Needed: the top of a control cabinet, through which a lifting column rises. All positions are from the column's axis, in mm; x runs along the cabinet.

1. The cabinet's outer faces are at y ±192 and x −647. The two corners at that end are cut off by 42 at 45°. At the other end the deck runs into a tower, whose side walls start at x 452.5.
2. It rests on the walls' top edges for good, and the joint must keep dust out.
3. The column is 230 × 211. A wiper strip fitted to the deck's edge needs 6 all round, and is bonded to the underside over the 8 next to the opening.
4. A cable chain's fixed end is held by M5 screws from above at x 106, y −177 and −123. Nobody is to hold a nut from below.
5. Grommets for 50 mm holes: x 240, y −150, and x −420, y 40.
6. People lay tools on it. 200 a year.

A flat plate does the whole job: it lies on the walls and is welded round its edge, so folds would only get in the way of the seams. DC01 is laser cut to the outline with every opening in one pass.

Without folds, and with a large hole in the middle, stiffness has to come from thickness. At 3 mm the plate is (3/2)³ = 3.4 times as stiff as at 2 mm.

The column's opening is 242 × 223 mm, which leaves the wiper its 6 mm on every side. The strip beside it, from the opening to the cabinet's edge, is 80.5 mm wide. The chain's two screws stand in that strip.

Those screws are driven from above with nobody below, so they go into self-clinching M5 nuts pressed into 6.4 mm holes.

Under the deck, the nut at y −123 is in the wiper strip's way. Its 8.7 mm body comes to 7.15 mm from the opening, 0.85 mm inside the strip's 8 mm lap. The strip's designer is therefore asked for a notch in its outer edge, 2 mm deep and 12 mm wide, with its middle at x 106. It clears the nut by 1.15 mm and leaves 6 mm of the lap to bond.

The part in CadQuery (millimetres):

```python
"""Deck. x = 0 is the cabinet's middle, and the column's axis stands at x = 15; the top face is at z = 0."""

import cadquery as cq

CLINCH = {4: (5.4, 7.9), 5: (6.4, 8.7)}  # self-clinching nuts: hole in the sheet, body
HALF_L = 632
HALF_W = 192
CORNER = 42
DECK_T = 3
TOWER_BACK = 424
SEAM = 1.5  # the sides end this far short of the corners, for the weld
DECK_PORT, DECK_PLUG, DECK_HOLE, DECK_GAP = (255, -150), (-405, 40), 50, 6
COLUMN_X = 15
COLUMN = (230, 211)
CHAIN_PITCH = 52
CHAIN_X = 147
CHAIN_Y = -150
CHAIN_POST = 27


def deck_nuts():
    x = CHAIN_X - CHAIN_PITCH / 2
    return [(x, CHAIN_Y - CHAIN_POST), (x, CHAIN_Y + CHAIN_POST)]


def make_deck():
    end = TOWER_BACK + CORNER + SEAM
    column = (
        cq.Workplane("XY")
        .center(COLUMN_X, 0)
        .rect(COLUMN[0] + 2 * DECK_GAP, COLUMN[1] + 2 * DECK_GAP)
        .extrude(-DECK_T)
        .edges("|Z")
        .fillet(4)
    )
    return (
        cq.Workplane("XY")
        .polyline([(end, -HALF_W), (end, HALF_W), (CORNER - HALF_L, HALF_W), (-HALF_L, HALF_W - CORNER), (-HALF_L, CORNER - HALF_W), (CORNER - HALF_L, -HALF_W)])
        .close()
        .extrude(-DECK_T)
        .cut(column)
        .pushPoints([DECK_PORT, DECK_PLUG])
        .circle(DECK_HOLE / 2)
        .cutBlind(-DECK_T)
        .pushPoints(deck_nuts())
        .circle(CLINCH[5][0] / 2)
        .cutBlind(-DECK_T)
    )


result = make_deck()
```
